Inside the foot of the robot, the cable bundle lies in one open turn that winds and unwinds as the arm turns by 370°. It needs something smooth to glide on, and the foot needs closing from below against dust.

Heights are from the foot's underside, which stands on a steel plate; inside the foot this plate rises by 3.4 mm. The bundle is about 31 mm thick; its centre runs at up to 165 mm from the turning axis, and its underside comes down to 14 mm. The casting offers four flat bosses, facing down at a height of 57 mm, at x = ±110, y = ±220, drilled for M6. Around the axis 500 x 540 mm is free. At the height of the bosses the foot's inner walls lie at x = 294 in front and at up to x = -334 behind; beyond y = ±217 the casting passes 8 mm above the bosses' faces. The load is only the weight of the cables, but they rub with every move. It must come off for service. 200 pieces a year.

Cables that rub all day want a slippery, rounded surface, and HDPE offers one without grease. A round pan suits the coil: 182 mm inside radius leaves room for the bundle's outer edge at about 180 mm. It is 46 mm deep, which puts its floor 11 mm above the foot's underside, below the cables, while its outside still clears the raised steel plate by about 4 mm.

At 200 a year an injection mould would not pay. Vacuum forming needs a single simple tool. It asks for draft, so the wall leans by about 5°, and for generous corners: 20 mm inside at the floor, which also spares the cables. The sheet is 3.3 mm thick. The pan has about 30% more surface than the round of sheet that it is drawn from, so it averages about 2.5 mm and thins to 2 to 2.5 mm at the side, less than the 3 mm drawn. The weight of the cables asks for no more.

The flat rim is trimmed to 618 x 520 mm and drilled with four 6.6 mm holes for the bosses. It closes the foot against dust, so it follows the foot's inner walls at a distance of 5 mm, out to x = 289 in front and x = -329 behind, with slanted corners and a step behind where the walls have them. A plain rim of 410 x 470 mm would leave 89 mm open in front and up to 129 mm behind.

A slotted foam edging is pushed onto the edges that face a wall, and its 10 mm of foam are squeezed into the 5 mm gap. At the sides a slit of 8 mm is left under the casting. A foam strip 20 mm wide and 12 mm thick, on top of the rim along both sides, fills it. The strip runs outside the bosses, which is why the rim reaches out to y = ±260. Its foam must be soft, or it would bend the thin rim away. HDPE is hard to glue, but the strip's adhesive only has to hold it until the tray is screwed on and clamps it.

The part in CadQuery (millimetres):

```python
"""Coil tray, bottom up: z = 0 is the rim's face on the bosses, 57 above the foot's underside, and z points down."""

import cadquery as cq

CLEARANCE = {3: 3.4, 4: 4.5, 5: 5.5, 6: 6.6, 8: 9, 10: 11, 12: 13.5, 16: 17.5, 24: 25}
COIL_TRAY = (182, 46, 3.3)  # radius, depth and wall of the pan in which the cable coil of A1 glides
COIL_TRAY_FLANGE = [(289, 181, 40), (246, 260, 10), (-246, 260, 10), (-289, 181, 40), (-289, 129, 5), (-329, 129, 5)]  # one half of the rim's outline; a foam edging fills the 5 between it and the foot's inner walls


def coil_pan(wall=0):
    """The pan bottom up, as it is formed: its inside, or with wall its outside."""
    (r, deep, _), side = COIL_TRAY, 0.9 * wall  # the sheet thins most at the side
    shoulder, base = (r + 4 + side, 2 + side), (r + side, deep + wall)
    rim = [(r + 16, 0), (r + 16, wall)] if wall else [(r + 16, 0)]
    profile = (
        cq.Sketch()
        .polygon([(0, 0), *rim, shoulder, base, (0, deep + wall), (0, 0)])
        .vertices(cq.selectors.NearestToPointSelector((*shoulder, 0)))
        .fillet(9 - wall)
        .reset()
        .vertices(cq.selectors.NearestToPointSelector((*base, 0)))
        .fillet(20 + wall)
        .reset()
    )
    return cq.Workplane("XZ").placeSketch(profile).revolve(360, (0, 0, 0), (0, 1, 0))


wall = COIL_TRAY[2]
half = [(x, y) for x, y, _ in COIL_TRAY_FLANGE]
flange = cq.Workplane("XY").polyline(half + [(x, -y) for x, y in half[::-1]]).close().extrude(wall)
for y, r in {y: r for _, y, r in COIL_TRAY_FLANGE}.items():
    flange = flange.edges("|Z").filter(lambda e: abs(abs(e.Center().y) - y) < 0.01).fillet(r)

screw_holes = cq.Workplane("XY").rarray(220, 440, 2, 2).circle(CLEARANCE[6] / 2).extrude(wall)

tray = flange.union(coil_pan(wall)).cut(coil_pan()).cut(screw_holes)

result = tray
```
